- Running surface for a shaft seal where a wheel axle leaves a greased gear case. The seal is fitted before the sleeve, and its lip must not be dragged over the axle's keyway.
- Axle: 12 mm, with the wheel's keyway from 10.5 to 30.5 mm. Datum: outer face of the bearing's inner ring, which is 17 mm across.
- The wheel's hub starts 10 mm from the datum; an end screw clamps hub, sleeve and ring together.
- Lip seal for a 17 mm shaft, lying from 2 to 8 mm.
- Water must not creep along the axle under the sleeve; an O-ring of 12 × 1 mm is available.
- About 33 rpm, with salt water and grit outside.
- 80 a year.

With a sleeve, the 17 mm lip passes the 12 mm axle and its keyway with room to spare; the sleeve then slides in under it from outside. Its length is the full 10 mm from bearing to hub, so it also carries the clamping force.

Salt water suggests 316. It is turned from bar, and the track under the lip is plunge-ground, since turning marks would wear the rubber and pump grease out. Grit asks for more: a track of about 55 HRC, or 600 HV, where bare 316 has some 200 HV and grit caught in the lip would cut a groove in it. So the sleeve is carburised at low temperature, about 0.02 mm deep and to some 1000 HV, which keeps its resistance to salt water. Grinding would take so thin a layer off again, so the track is ground first.

The inner end tapers by 0.8 mm a side over 2 mm, to open the lip gently. The free lip measures only about 16 mm, so a taper of 0.3 mm a side, which starts at 16.4 mm, would meet it with a sharp edge. This one starts at 15.4 mm and ends where the seal begins.

In that same end a recess 13.5 across and 1.5 deep holds the O-ring. It leaves 0.75 mm for a 1 mm cord, a squeeze of a quarter, which closes the path along the axle. The rest of the end face, a ring 0.75 mm wide, still bears on the inner ring. On its 34.5 mm², 5 kN from the M5 end screw press with 145 MPa, and even soft 316 yields only above 200.

The part in build123d (millimetres):

```python
"""Seal sleeve."""

from functools import cache
from build123d import *

WHEEL_X = 106
AXLE_D = 12
HUB_ENDS = (-10, 12)
MODULE_X = 54
CASE_OUT = 24
AXLE_BEARING = (12, 28, 8)
AXLE_SEAL = (17, 26, 6)
SLEEVE_ROOM = (13.5, 1.5)
SLEEVE_AT = CASE_OUT + AXLE_BEARING[2]
HUB_AT, HUB_END = (WHEEL_X - MODULE_X + end for end in HUB_ENDS)


def outline(*corners):
    """A polygon; a third number rounds that corner."""
    with BuildSketch() as sketch:
        Polygon(*[c[:2] for c in corners], align=None)
        for u, v, *radius in corners:
            if radius and radius[0]:
                fillet(sketch.vertices().sort_by_distance((u, v, 0))[0], radius[0])
    return sketch.sketch


def turned(*profile, mode=Mode.ADD):
    """Revolves a closed profile of (diameter, z) about Z."""
    return revolve(outline(*[(d / 2, z) for d, z in profile]).moved(Location(Plane.XZ)), Axis.Z, mode=mode)


@cache
def make_seal_sleeve():
    """The seal's lip runs on it, and so never passes the keyway; an O-ring in its inner end seals it to the axle.
    The taper starts inside the free lip, which measures about 16. Carburised at low temperature once the track is ground"""
    d, length, (room, depth) = AXLE_SEAL[0], HUB_AT - SLEEVE_AT, SLEEVE_ROOM
    with BuildPart() as sleeve:
        turned((room + 0.4, 0), (d - 1.6, 0), (d, 2), (d, length), (AXLE_D, length), (AXLE_D, depth), (room, depth), (room, 0.2))
    return sleeve.part


result = make_seal_sleeve()
```
